The right arm of a small humanoid robot needs a link from its shoulder servo to a fixed elbow. The servo rides in the arm and turns it.

Datum: the servo's output axis at the case's rear face; x runs down the case, y toward the body, z to the front. The case spans x = -10 to 28, y = ±9.5, z = 0 to 34, with screw holes at x = 23.5, y = ±7 in front and rear. A 19 mm horn turns on its front; a 10 mm bearing bush stands on its rear, on the same axis. The shoulder's bracket is screwed to the horn and turns on the bush; its cheeks stand 4.6 mm in front of the case and 3.1 mm behind it. The lead, with its plug fitted, leaves the rear face at x = 17.

The elbow's centre is at x = 60.9, y = 10.4. There the forearm points 41 degrees toward the body from x. Its front cheek has three 2.2 mm holes on a 15 mm circle, one toward the hand and one at 90 degrees to either side of that, and lies at z = 35.7. Behind, an M2 screw on the elbow's centre holds a spacer, which needs a seat at z = -1.5.

The hand carries 50 g, 85 mm beyond the elbow. The servo's peak is 0.9 N m. 600 a year.

Both faces of the servo offer screws, and the elbow needs a seat in front and behind, so I join two plates by a web into a channel, 34.2 mm wide inside. It is laser-cut from 1.52 mm 5052-H32 aluminium and bent.

The plates follow a dog leg of 18 degrees, and the forearm's holes are turned a further 23. The web lies on the outer edge, below the servo. The inner edge stays open: the servo slides in from there, and the rear plate's slot is open to that side for its lead. The front plate starts at x = 20.7, clear of the horn. The rear one runs on round the bush with a 10.3 mm hole.

Four case screws, 7 mm either side of the middle, take the peak torque: 0.9 / (4 x 0.007) = 32 N each. The payload's moment on the elbow is small, 0.5 N x 85 mm = 42 N mm. A hand that is held fast at the servo's peak loads it more: the hand is 141 mm from the servo's axis, so it pushes with 0.9 / 0.141 = 6.4 N, and the elbow takes up to 6.4 N x 85 mm = 540 N mm. The two side screws, 15 mm apart, can take that alone with 540 / 15 = 36 N each. This presses on the sheet with 36 / (2 x 1.52) = 12 N/mm², and 5052-H32 yields at about 190. The rear tab is too thin to tap for M2, so it gets a pressed-in nut.

The model, in FreeCAD:

```python
"""Right upper arm, drawn as the left one and mirrored at the end.
The result's x and y are those of the brief; its z = 0 lies 17.75 mm in front of the case's rear face."""

import math
import FreeCAD as App
import Part
from FreeCAD import Vector

T = 1.52
BEND_R = T
CORNER = T + BEND_R  # from a bend's outer face to the flat
RELIEF = 1.6
EDGE_R = 1.5
CLEAR = 2.2
CLINCH_HOLE = 3.6
SERVO_W = 19
CASE_H = 34
HORN_GAP, IDLER_GAP = 4.6, 3.1
HALF = (HORN_GAP + CASE_H + IDLER_GAP) / 2  # from z = 0 to the inner face of either cheek of the shoulder's bracket
TOP, BOTTOM = HALF - HORN_GAP, IDLER_GAP - HALF  # faces of the case
CASE_HOLE_X, CASE_HOLE_Y = 23.5, 7
CASE_HOLES = [(CASE_HOLE_X, side * CASE_HOLE_Y) for side in (1, -1)]
LEAD_X, LEAD_SLOT = 17, 3.6  # the lead leaves by a grommet in the rear face; its plug passes the slot
CASE_PLAY = 0.2
SNUG = TOP + CASE_PLAY  # inner face of the front plate
HORN_CIRCLE = 7.5
FORK = [(HORN_CIRCLE, 0), (0, HORN_CIRCLE), (0, -HORN_CIRCLE)]
BUSH_HOLE = 10.3
ARM_KINK_X, ARM_KINK, ARM_LOWER, ELBOW_BEND = 29, 18, 33.5, 23


def outline(*corners):
    """Gives a polygon as a face; a corner (x, y, r) is rounded.
    At (x, y, None) the outline runs through the point on an arc between its neighbours."""
    points = [Vector(c[0], c[1], 0) for c in corners]
    pieces = []  # start, middle and end of the arc at each corner
    for i, (point, corner) in enumerate(zip(points, corners)):
        before, after = points[i - 1], points[(i + 1) % len(points)]
        if len(corner) == 2:
            pieces.append((point, None, point))
        elif corner[2] is None:
            pieces.append((before, point, after))
        else:
            r = corner[2]
            u, v = (before - point).normalize(), (after - point).normalize()
            half = u.getAngle(v) / 2
            reach = r / math.tan(half)
            middle = point + (u + v).normalize() * (r / math.sin(half) - r)
            pieces.append((point + u * reach, middle, point + v * reach))
    edges = []
    for i, (start, middle, end) in enumerate(pieces):
        if middle is not None:
            edges.append(Part.Arc(start, middle, end).toShape())
        following = pieces[(i + 1) % len(pieces)][0]
        if end.distanceToPoint(following) > 1e-6:
            edges.append(Part.LineSegment(end, following).toShape())
    return Part.Face(Part.Wire(edges))


def plate(z, *corners):
    """A sheet with its lower face at z."""
    sheet = outline(*corners).extrude(Vector(0, 0, T))
    sheet.translate(Vector(0, 0, z))
    return sheet


def holes(z, spots, d):
    """Cutters for holes through the plate at z."""
    return [Part.makeCylinder(d / 2, T + 2, Vector(x, y, z - 1)) for x, y in spots]


def lead_slot(z):
    """The servo slides in sideways, so the slot is open to the side for its lead."""
    x, w, end = LEAD_X, LEAD_SLOT / 2, SERVO_W / 2
    slot = outline((x - w, 3, 0.8), (x - w, -end - 1), (x + w, -end - 1), (x + w, 3, 0.8)).extrude(Vector(0, 0, T + 2))
    slot.translate(Vector(0, 0, z - 1))
    return slot


ORIGIN = [(0, 0)]
Z_AXIS = Vector(0, 0, 1)
LOWER_ARM = App.Placement(Vector(ARM_KINK_X, 0, 0), App.Rotation(Z_AXIS, -ARM_KINK))  # in the shoulder roll servo's frame
ELBOW = LOWER_ARM * App.Placement(Vector(ARM_LOWER, 0, 0), App.Rotation(Z_AXIS, -ELBOW_BEND))


def spot(frame, x, y, *r):
    p = frame.multVec(Vector(x, y, 0))
    return (p.x, p.y, *r)


def make_left_upper_arm():
    """A channel with a dog leg, from the shoulder roll servo to the fixed elbow."""
    r, flat, web_from, web_to = SERVO_W / 2, SERVO_W / 2 - CORNER, 6, 23
    kink = r * math.tan(math.radians(ARM_KINK / 2))
    low = lambda *corner: spot(LOWER_ARM, *corner)
    outer_edge = [low(web_to + RELIEF, r, 0.8), low(web_to + RELIEF, flat), low(web_from - RELIEF, flat),
                  low(web_from - RELIEF, r, 0.8), (ARM_KINK_X + kink, r)]

    front = plate(SNUG, (CASE_HOLE_X - 2.8, r, EDGE_R), (CASE_HOLE_X - 2.8, -r, EDGE_R), (ARM_KINK_X - kink, -r),
                  low(ARM_LOWER, -r), low(ARM_LOWER + r, 0, None), low(ARM_LOWER, r), *outer_edge)
    front = front.cut(holes(SNUG, [spot(ELBOW, *hole) for hole in FORK] + CASE_HOLES, CLEAR))

    z = BOTTOM - T
    rear = plate(z, (0, r), (-r, 0, None), (0, -r), (ARM_KINK_X - kink, -r),
                 low(ARM_LOWER - 5, -r, EDGE_R), low(ARM_LOWER - 5, -3.5), low(ARM_LOWER, -3.5),
                 low(ARM_LOWER + 3.5, 0, None),
                 low(ARM_LOWER, 3.5), low(ARM_LOWER - 5, 3.5), low(ARM_LOWER - 5, r, EDGE_R), *outer_edge)
    rear = rear.cut(holes(z, [spot(ELBOW, 0, 0)], CLINCH_HOLE) + holes(z, ORIGIN, BUSH_HOLE)
                    + holes(z, CASE_HOLES, CLEAR) + [lead_slot(z)])

    # the web between the two plates with both its bends, as a section in y and z of the lower arm
    web = outline((flat, SNUG + T), (r, SNUG + T, CORNER), (r, BOTTOM - T, CORNER), (flat, BOTTOM - T),
                  (flat, BOTTOM), (r - T, BOTTOM, BEND_R), (r - T, SNUG, BEND_R), (flat, SNUG))
    web = web.extrude(Vector(0, 0, web_to - web_from))
    upright = App.Placement(Vector(web_from, 0, 0), App.Rotation(Vector(1, 1, 1), 120))  # x to y, y to z, z to x
    web = web.transformed((LOWER_ARM * upright).toMatrix())

    return front.multiFuse([rear, web]).removeSplitter()


shape = make_left_upper_arm()

result = shape.mirror(Vector(0, 0, 0), Vector(0, 1, 0))
Part.show(result)
```
